Sheet covers shield the rails of a robot track, and they need something to be screwed to. The part stands on top of a 200 mm square beam in a bed section 4,200 mm long. The next section bolts up against one end of that section, and a stop plate taller than the part against the other. Measured from the rail's line, the cover's side wall has its inner face 87 mm outboard. Each section takes two covers of 2,100 mm, each held by four M6 × 12 screws at ±300 and ±900 mm from the cover's middle, 25 mm above the beam. The sheet is 3 mm thick. A clamp on the moving carriage passes 65 to 75 mm from the rail's line, with its lower edge 56 mm above the beam. People lean on the covers: allow 300 N, 150 mm up. 160 a year.

A plain S235 flat bar, 10 × 40 mm and 4,196 long, is welded upright along the beam and tapped afterwards, so welding can't pull the holes out of line.

The M6 × 12 screws pass 3 mm of sheet and use 9 mm of thread. In a 10 mm bar their ends stay inside, clear of the passing carriage. The bar fills 77 to 87 mm from the rail's line, 2 mm outside the clamp's path, and its top is 16 mm below the clamp.

Leaning makes 300 × 150 = 45 N m at the foot. If only 100 mm of length shares it, the stress is 27 MPa. One bar supports both covers across their seam. If it were exactly as long as the section, a bar sawn 1 mm too long would hold the next section or the stop plate off its flange. So it stops 2 mm short of each end. It is welded along its length only, as a bead across its end would fill that gap.

The model, in CadQuery:

```python
"""Cover strip. x runs outboard from its inner face, 77 mm from the rail's line; y runs along the beam from the section's middle, z up from the beam's top."""

import cadquery as cq

SECTION = 4200
BEAM_TOP = 900
PANEL = 2100
COVER_SCREW_PITCH, COVER_SCREW_Z, STRIP_T, STRIP_H = 600, 925, 10, 40
STRIP_GAP = 2  # at each end, clear of the next section and the stop plate; no weld here


def row(count, pitch, middle=0):
    return [middle + (k - (count - 1) / 2) * pitch for k in range(count)]


COVER_SCREW_Y = row(4, COVER_SCREW_PITCH)
STRIP_HOLES = [(mid + y, COVER_SCREW_Z - BEAM_TOP) for mid in row(2, PANEL) for y in COVER_SCREW_Y]

strip = (
    cq.Workplane("YZ", origin=(STRIP_T, 0, 0))
    .rect(SECTION - 2 * STRIP_GAP, STRIP_H, centered=(True, False))
    .extrude(-STRIP_T)
    .pushPoints(STRIP_HOLES)
    .hole(6)
)

result = strip
```
